Inside a cabinet, a limber plastic rod lets service staff pull back a door latch by hand. It is 4 mm thick, 89 mm long, and screwed to the latch's plunger at one end only. This part keeps the free end where fingers can find it.

With the rod's axis as datum:
- The rod slides 5 mm along its axis. The latch's spring is weak, so the part must not press on a rod that sits up to 1 mm off its line.
- The part stands on an ABS roof, 3 mm thick, whose top is 16.75 mm below the axis. The roof has a slot 10.2 x 3.2 mm, long side across the rod. Nothing may stand out below the roof.
- The shell is 23.75 mm above the axis.
- Loads are those of a finger pushing the rod aside. One per cabinet, 175 a year.

An upright plate with one hole is enough. It is laser-cut from 3 mm ABS sheet, which fits the slot's width and bonds to the ABS roof with solvent cement.

The hole is 6 mm for the 4 mm rod. That leaves 1 mm all round, as much as the rod's error, so in normal use the plunger carries the rod and the guide adds no friction. It only catches the rod when it sags or is pushed.

The plate is 16 mm wide and rounded over the hole, with a 5 mm wall around it. Its shoulders stand on the roof and fix the height of the hole. Between them a tab 10 mm wide and 3 mm long fills the slot and ends flush with the roof's underside.

CAD program (CadQuery, mm):

```python
"""Rod guide. Stands in a slot of the roof; the origin is the rod's axis."""

import cadquery as cq

HEIGHT = 424
FOOT_H = 5
MID = FOOT_H + HEIGHT / 2
RAIL_OFFSET = 183.5
UPPER_Z = MID + RAIL_OFFSET
UPPER_EDGE = 18
GUIDE_V = -9.5
GUIDE_H = 10
ROOF_Z = UPPER_Z - UPPER_EDGE
LINER_T = 3
ROOF_TOP = ROOF_Z + LINER_T
STRIKER_T = 2.5
STRIKER_V = GUIDE_V + GUIDE_H
LATCH_V = STRIKER_V + STRIKER_T / 2
LATCH_Z = UPPER_Z + LATCH_V
ROD_GUIDE_W = 16
ROD_GUIDE_TAB = 10
ROD_HOLE = 6

rise = LATCH_Z - ROOF_TOP
guide = (
    cq.Workplane("XY")
    .moveTo(-ROD_GUIDE_W / 2, 0)
    .threePointArc((0, ROD_GUIDE_W / 2), (ROD_GUIDE_W / 2, 0))
    .lineTo(ROD_GUIDE_W / 2, -rise)
    .lineTo(ROD_GUIDE_TAB / 2, -rise)
    .lineTo(ROD_GUIDE_TAB / 2, -rise - LINER_T)
    .lineTo(-ROD_GUIDE_TAB / 2, -rise - LINER_T)
    .lineTo(-ROD_GUIDE_TAB / 2, -rise)
    .lineTo(-ROD_GUIDE_W / 2, -rise)
    .close()
    .moveTo(0, 0)
    .circle(ROD_HOLE / 2)
    .extrude(LINER_T)
)

result = guide
```
